- Joins a robot's operator display to the top of its strut; 150 a year.
- Datum: the point where the strut's axis meets the plate; z runs up the display's back.
- Strut: steel tube 25 mm square with a 2 mm wall, its end cut at a slant. It meets the plate over 25 mm across and 29 mm along z.
- Display back: M4 threads at x ±21, at z 9 and z -22. Screws go in from the strut's side.
- Two cables run from the strut into the display at the datum, through a bush that needs a 16 mm hole.
- A stop button's housing begins at z 19, on the same side as the strut.
- A 100 N blow on the button lands at z 64, pushing toward the strut.
- Indoors, visible from behind.

The strut is steel tube, so a steel plate can be welded straight to it. At 3 mm it is thicker than the tube's 2 mm wall, which makes the weld easy and keeps the plate flat.

The plate is 56 x 48 mm, from z 18 down to z -30. The top stops 1 mm below the button's housing. A blow on the button tips the display about that top edge: 100 N x 46 mm = 4.6 N m. The lower screws, 40 mm away, hold it with 57 N each, which is little for M4.

The screws sit 21 mm off centre. Their heads then clear the tube's side by 4.7 mm, room for the weld and a key. The 16 mm cable hole lies inside the tube's bore.

It is laser-cut with 5 mm corners and coated after welding, together with the strut.

The part in build123d (millimetres):

```python
"""End plate. z counts from the display's top edge, 36 mm above the datum; y 0 is the face against the display."""

from build123d import *

Y = Vector(0, 1, 0)
CUT = Mode.SUBTRACT
CLEAR = {2.5: 2.9, 2.9: 3.4, 3: 3.4, 4: 4.5, 5: 5.5, 6: 6.6, 8: 9, 10: 11}


def aim(point, way):
    """A place at point whose z axis runs along way: where a screw's head bears."""
    return Plane(point, z_dir=way).location


DISPLAY_SEAT = 36
END_PLATE, END_PLATE_T = (56, -66, -18), 3
PLATE_SCREWS = [aim((x, -END_PLATE_T, z), -Y) for x in (-21, 21) for z in (-27, -58)]


def rod(d, z0, z1, mode=Mode.ADD):
    with Locations((0, 0, (z0 + z1) / 2)):
        Cylinder(d / 2, abs(z1 - z0), mode=mode)


def drill(places, d, depth, start=0):
    """Holes from start below each screw place, depth deep."""
    with Locations(*places):
        rod(d, -start, -start - depth, CUT)


def rounded(x0, x1, y0, y1, radius, plane=Plane.XY):
    """A sketch of a rectangle with round corners."""
    with BuildSketch(plane) as sketch:
        with Locations(((x0 + x1) / 2, (y0 + y1) / 2)):
            RectangleRounded(abs(x1 - x0), abs(y1 - y0), radius)
    return sketch.sketch


width, low, top = END_PLATE
with BuildPart() as plate:
    extrude(rounded(-width / 2, width / 2, low, top, 5, Plane.XZ), END_PLATE_T)
    drill(PLATE_SCREWS, CLEAR[4], END_PLATE_T)
    drill([aim((0, 0, -DISPLAY_SEAT), Y)], 16, END_PLATE_T)

result = plate.part
```
